A welding robot's harness, a loose greased bundle 23 mm across, rises through the turning axis of its base. I need the fixed tube that keeps it apart from the grease-filled reducer round it.

Heights count up from the underside of the base's deck. The deck is 16 thick, with a 66 bore and four M5 threads from below on an 84 circle. The tube goes in from below, and has 15 mm of room under the deck. The reducer's 71 bore surrounds it from 18 to 106, and turns from 30 up. A 65 × 80 × 8 lip seal in the turret runs on it from 128 to 136, through ±170° at up to 170°/s. Above that the turret's hole is 68 wide, up to the floor of a cable well at 163. Nothing spilt in the well may run down the tube. We build 400 a year.

The seal fixes the outside at 65, which leaves 3 mm to the turning reducer. A 57 bore gives the 23 mm bundle ample room to twist, and still leaves a 4 mm wall.

I turn it from 6061-T6 in one piece with its flange, 98 across and 5 thick, which screws up against the deck. Above the flange a 65.96 pilot fills the deck's 66 bore over its full 16 mm and keeps the tube central to the seal. The rest is 65, so the seal's track passes through the deck bore without rubbing. The pilot's 0.04 mm of play would let grease weep down, so the flange goes on with liquid gasket.

The tube ends at 170, which is 7 above the well's floor, so spilt liquid stays out. Both ends of the bore have 1.5 mm chamfers, because the strands move there. Hard anodising, 25 µm thick, gives lip and strands a hard surface to rub on.

The tube's upper end goes through the seal first. A 1 mm chamfer at 45° would come down only to 63, 2 mm wider than the lip of a 65 seal calls for, and could fold or nick it. So the end has a taper at 20° to the axis, down to 61 and 5.5 mm long, and I have its edges smoothed before anodising. That still leaves a 0.5 mm rim round the bore's chamfer.

The model, in FreeCAD:

```python
"""Swivel guard tube."""

import math
import FreeCAD as App
import Part
from FreeCAD import Vector

SLIP = 0.04
CLEARANCE = {3: 3.4, 4: 4.5, 5: 5.5, 6: 6.6, 8: 9, 10: 11, 12: 13.5, 16: 18}  # ISO 273 medium holes, but 18 instead of 17.5 for M16


def polar(radius, angle):
    return radius * math.cos(math.radians(angle)), radius * math.sin(math.radians(angle))


def circle(d, count, start=0):
    return [polar(d / 2, start + 360 * k / count) for k in range(count)]


def turned(profile):
    """A body of revolution about z from points (diameter, z)."""
    points = [Vector(d / 2, 0, z) for d, z in profile]
    face = Part.Face(Part.makePolygon(points + points[:1]))
    return face.revolve(Vector(0, 0, 0), Vector(0, 0, 1), 360)


def steps(start, *lands, lead=0.5, bore=False):
    """The profile of a stepped shaft or bore from z = start through lands (diameter, to z), with a lead-in chamfer on each open edge."""
    points, way = [], 1 if bore else -1
    for k, (d, end) in enumerate(lands):
        before, after = (min(lead, way * (lands[j][0] - d) / 4) if 0 <= j < len(lands) else lead for j in (k - 1, k + 1))
        points += [(d + 2 * way * before, start), (d, start + before)] if before > 0.1 else [(d, start)]
        points += [(d, end - after), (d + 2 * way * after, end)] if after > 0.1 else [(d, end)]
        start = end
    return points


SWIVEL_TUBE, SWIVEL_TUBE_SCREWS = 65, circle(84, 4, 45)

SWIVEL_TUBE_TOP = 170  # above the well's floor, so that nothing drains into it

outside = (steps(-5, (98, 0), (SWIVEL_TUBE + 1 - SLIP, 16), (SWIVEL_TUBE, SWIVEL_TUBE_TOP), lead=1)[:-2]
           + [(SWIVEL_TUBE, SWIVEL_TUBE_TOP - 5.5), (SWIVEL_TUBE - 4, SWIVEL_TUBE_TOP)])  # a 20 degree taper, its edges smoothed, leads the tube into the seal's lip
inside = steps(-5, (57, SWIVEL_TUBE_TOP), lead=1.5, bore=True)
screws = [Part.makeCylinder(CLEARANCE[5] / 2, 6, Vector(x, y, -5)) for x, y in SWIVEL_TUBE_SCREWS]

result = turned(outside + inside[::-1]).cut(screws)
Part.show(result)
```
